A shaft must carry a bought worm and take its drive straight from a motor, 1,400 rpm and 4.9 N m at peak, inside an oil-filled gearbox; 400 are made a year. With x from the worm's middle toward the motor, the worm has a 10 mm bore with a 3 mm keyway and reaches from -23 to 13, two thrust bearings of 10 mm bore follow from -41 to -23, clamped with the worm by a 5 mm thick M10 x 0.75 nut, and a bearing of 25 mm bore sits from 37 to 44 with a 25 mm lip seal from 48.5 to 52.5. The motor's 14 mm shaft, with a 5 mm key, comes in as far as x = 25. The worm wheel, 50.5 mm across, has its centre 33 mm from this axis at x = 0, and the housing's bore is 30 mm up to x = 36.

A hollow end takes the motor's shaft directly, which saves a coupling and its length. The shaft is turned in 42CrMo4 and its seats are ground.

The worm's bore fixes the front at 10 mm. With the keyway about 8.2 mm remains round, so 4.9 N m gives 16 x 4,900 / (π x 8.2³) = 45 MPa. The mesh bends this part as well, hence the alloy steel. The nut pulls bearings and worm against one shoulder at x = 13.

The 25 mm sleeve cannot start there: its surface would lie √(13² + 20.5²) = 24.3 mm from the wheel's centre, inside the rim's 25.25 mm. A 16 mm neck therefore runs to 20.5. A 28 mm collar stops the rear bearing and still passes the 30 mm bore.

The socket is blind, so no broach can pass through; its keyway is slotted, stroke by stroke, to 9.3 mm from the axis. A chamber 19.5 mm across and 6 mm long at the bottom lets the slotting tool run out, and 2.75 mm of wall remains round it.

The model, in build123d:

```python
"""Worm shaft. Z here is the x of the text above: 0 at the worm's middle, positive toward the motor."""

from build123d import *

GRIP = 0.01  # interference of a bearing's inner ring on its ground k5 seat
B7200 = (10, 30, 9, 18)
B6805 = (25, 37, 7, 28.8)
WORM_L = 26
WORM_BORE = 10
WORM_HUB_L = 10
WORM_KEY = (3, 18, WORM_BORE / 2 - 1.8, 0)  # width, length, floor, middle
THRUST_TO = -WORM_L / 2 - WORM_HUB_L
THRUST_FROM = THRUST_TO - 2 * B7200[2]
WORM_FRONT = -47.5
NUT_RELIEF = 8.8
WORM_NECK = 16
WORM_COLLAR = 28
SLEEVE_FROM = 20.5
COLLAR_FROM = 33
REAR_BEARING = 37
WORM_END = 52.5
SOCKET_FLOOR, CHIP_ROOM, CHIP_ROOM_D = 23.5, 6, 19.5
MOTOR_SHAFT_D = 14


def outline(points, plane=Plane.XY):
    with BuildSketch(plane) as sketch:
        Polygon(*points, align=None)
    return sketch.sketch


def half_section(points):
    """Radius and height of a round piece about Z."""
    return outline(points, Plane.XZ)


def keyway(width, length, floor, z):
    """A shaft's keyway on its +x side, to DIN 6885."""
    with BuildSketch(Plane.YZ.offset(floor)) as sketch:
        with Locations((0, z)):
            SlotOverall(length, width, rotation=90)
    return sketch.sketch


WORM_KEYWAY = MOTOR_SHAFT_D / 2 + 2.3


def worm_shaft_profile():
    """The nut clamps both thrust bearings and the worm against the shoulder."""
    crest, seat, relief, shoulder, sleeve = WORM_BORE / 2, (WORM_BORE + GRIP) / 2, NUT_RELIEF / 2, WORM_L / 2, (B6805[0] + GRIP) / 2
    outside = [(0, WORM_FRONT), (crest - 0.6, WORM_FRONT), (crest, WORM_FRONT + 0.6), (crest, THRUST_FROM - 0.5), (relief, THRUST_FROM - 0.5), (relief, THRUST_FROM + 1), (seat, THRUST_FROM + 1),
               (seat, shoulder - 0.5), (seat + 0.5, shoulder), (WORM_NECK / 2, shoulder), (WORM_NECK / 2, SLEEVE_FROM), (sleeve, SLEEVE_FROM), (sleeve, COLLAR_FROM), (WORM_COLLAR / 2, COLLAR_FROM),
               (WORM_COLLAR / 2, REAR_BEARING), (sleeve, REAR_BEARING), (sleeve, WORM_END - 0.6), (sleeve - 0.3, WORM_END)]
    bore, room, roof = MOTOR_SHAFT_D / 2, CHIP_ROOM_D / 2, SOCKET_FLOOR + CHIP_ROOM
    return outside, [(0, SOCKET_FLOOR), (room, SOCKET_FLOOR), (room, roof), (bore, roof), (bore, WORM_END - 0.5), (bore + 0.5, WORM_END)]


outside, inside = worm_shaft_profile()
with BuildPart() as shaft:
    revolve(half_section(outside + inside[::-1]), Axis.Z)
    extrude(keyway(*WORM_KEY), WORM_BORE, mode=Mode.SUBTRACT)
    with Locations((0, 0, WORM_END)):
        Box(WORM_KEYWAY, 5, WORM_END - SOCKET_FLOOR - CHIP_ROOM, align=(Align.MIN, Align.CENTER, Align.MAX), mode=Mode.SUBTRACT)  # DIN 6885, 5 x 5

result = shaft.part
```
